- Cools one row of transistors on a drone's speed controller, which carries 1,200 W in loaded hover. At an assumed 2% loss over two rows, it sheds about 12 W.
- Datum: the board's centre and upper face.
- Transistors: 5.9 x 5.2 mm, 1 mm high, centred 25.8 mm to the side, at ±4.2, ±12.4 and ±20.6 mm along the row.
- A second board's edge stands at 20.5 mm; soldered motor leads begin at 31 mm. The frame's roof is 18 mm up. A battery strap 22 mm wide and 1.2 mm thick crosses under it at mid-row.
- A USB plug up to 13 mm wide must cross at mid-row, no lower than 6 mm above the board.
- A thermal pad 1.3 mm high lies underneath and must hold the sink against vibration.
- Air up to 40 °C, stirred by propellers. 6,000 a year.

The slot between the second board and the leads is only 10.5 mm wide, so the sink grows upward. It is 8.4 mm wide and 14 mm high; on its pad it ends 2.7 mm under the roof and 1.5 mm under the strap. Its length of 49 mm covers the whole row.

Three fins of 0.9 mm stand on a 1.2 mm base, with 2.85 mm between them for air. With the base they give about 36 cm² of surface. Whether that holds the transistors cool enough at 40 °C is to be tested.

The section is constant, so 6063-T6 is extruded and sawn to length. One milling cut then lowers the fins to 4.3 mm over the middle 14 mm, which opens the way for the USB plug at 5.6 mm above the board. The flat base bonds to the adhesive pad, so the sink needs no screw holes. It is anodised black.

CAD program (CadQuery, mm):

```python
"""Heat sink. Lies along y on one row of the speed controller's transistors.

The origin is the middle of its underside: 25.5 mm to the side of the board's centre, 1.3 mm above the board's upper face.
"""

import cadquery as cq

CENTRE_MIN = (True, True, False)
SINK_W = 8.4
SINK_L = 49
SINK_H = 14
SINK_BASE = 1.2
SINK_FIN = 0.9
SINK_FINS = 3
USB_WAY = (14, 4.3)


def sink_section():
    """Across the heat sink, in x and z."""
    pitch = (SINK_W - SINK_FIN) / (SINK_FINS - 1)
    fins = [((i - (SINK_FINS - 1) / 2) * pitch, SINK_H / 2) for i in range(SINK_FINS)]
    return (
        cq.Sketch()
        .push([(0, SINK_BASE / 2)])
        .rect(SINK_W, SINK_BASE)
        .reset()
        .push(fins)
        .rect(SINK_FIN, SINK_H)
        .reset()
        .clean()
    )


section = sink_section()
sink = (
    cq.Workplane("XZ", origin=(0, SINK_L / 2, 0))
    .placeSketch(section)
    .extrude(SINK_L)
    .cut(
        cq.Workplane("XY", origin=(0, 0, USB_WAY[1]))
        .box(2 * SINK_W, USB_WAY[0], SINK_H, centered=CENTRE_MIN)
    )
)

result = sink
```
